Air collects at the top of a ring-shaped oil cylinder, in a round pocket in the underside of its piston, and has to be led down to a bleed plug. Measured from the cylinder's floor, the pocket's roof is 15 mm up with the piston at rest, and rises by up to 0.9 mm in use; the pocket is 14 mm wide. Directly beneath it the floor has a reamed 8 mm hole, 12 mm deep, which goes on as a 6 mm drilling to the plug. Design the piece that takes the air from just under the roof into that drilling. It stands in mineral oil at up to 35 bar, must never touch the piston, and can't be reached after assembly. Twenty are needed a year.

The air has to enter as high as possible, so the piece is a plain standpipe. It is 26 mm long: 12 mm sit in the hole and 14 mm stand above the floor, which leaves 1 mm under the pocket's roof with the piston at rest. The piston only moves away from there.

The 6 mm bore carries on the drilling below without a step. The outside is 8.03 mm, a press fit of 0.03 mm in the reamed hole, so no thread or sealant is needed. Oil pressure acts inside and outside alike and doesn't push the tube out. The wall is 1 mm, and about 3 mm stay free all round in the pocket.

It is drilled, turned and parted from C45 bar. A 0.5 mm chamfer on the lower end starts it in the hole.

The part in build123d (millimetres):

```python
"""Bleed tube."""

from build123d import *

SHARP = (0, 0)
BREAK = (0.5, 0.5)
BLEED_TUBE = (6, 8, 26)
BLEED_GRIP = 0.03


def section(points, plane=Plane.XZ):
    """A closed outline; a third number rounds that corner."""
    with BuildSketch(plane) as sketch:
        with BuildLine():
            Polyline(*[p[:2] for p in points], close=True)
        make_face()
        for u, v, r in [p for p in points if len(p) == 3]:
            fillet(sketch.vertices().sort_by_distance((u, v, 0))[0], r)
    return sketch.sketch


def ring(r0, r1, z0, z1, mode=Mode.ADD):
    revolve(section([(r0, z0), (r1, z0), (r1, z1), (r0, z1)]), Axis.Z, mode=mode)


def profile(z0, *steps, bore=False):
    """The outline (radius, z) of a shaft or bore from z0 on. Each step: diameter, up to z, and the chamfers at its start and end, if any."""
    points, way = [], 1 if bore else -1
    for d, z1, *edges in steps:
        first, last = edges or (SHARP, SHARP)
        points += [(d / 2 + way * first[0], z0), (d / 2, z0 + first[1]), (d / 2, z1 - last[1]), (d / 2 + way * last[0], z1)]
        z0 = z1
    return list(dict.fromkeys(points))


def turned(outside, inside=(), grooves=()):
    """Revolves a piece between its outlines, and cuts its grooves."""
    axis = [(0, outside[k][1]) for k in (0, -1)]
    revolve(section([*outside, *reversed(inside or axis)]), Axis.Z)
    for d, root, z0, z1 in grooves:
        ring(d / 2, root / 2, z0, z1, Mode.SUBTRACT)


def bleed_tube_faces():
    """Its origin is at the upper end, and z points down."""
    bore, outside, length = BLEED_TUBE
    return profile(0, (outside + BLEED_GRIP, length, SHARP, BREAK)), profile(0, (bore, length))


with BuildPart() as tube:
    turned(*bleed_tube_faces())

result = tube.part
```
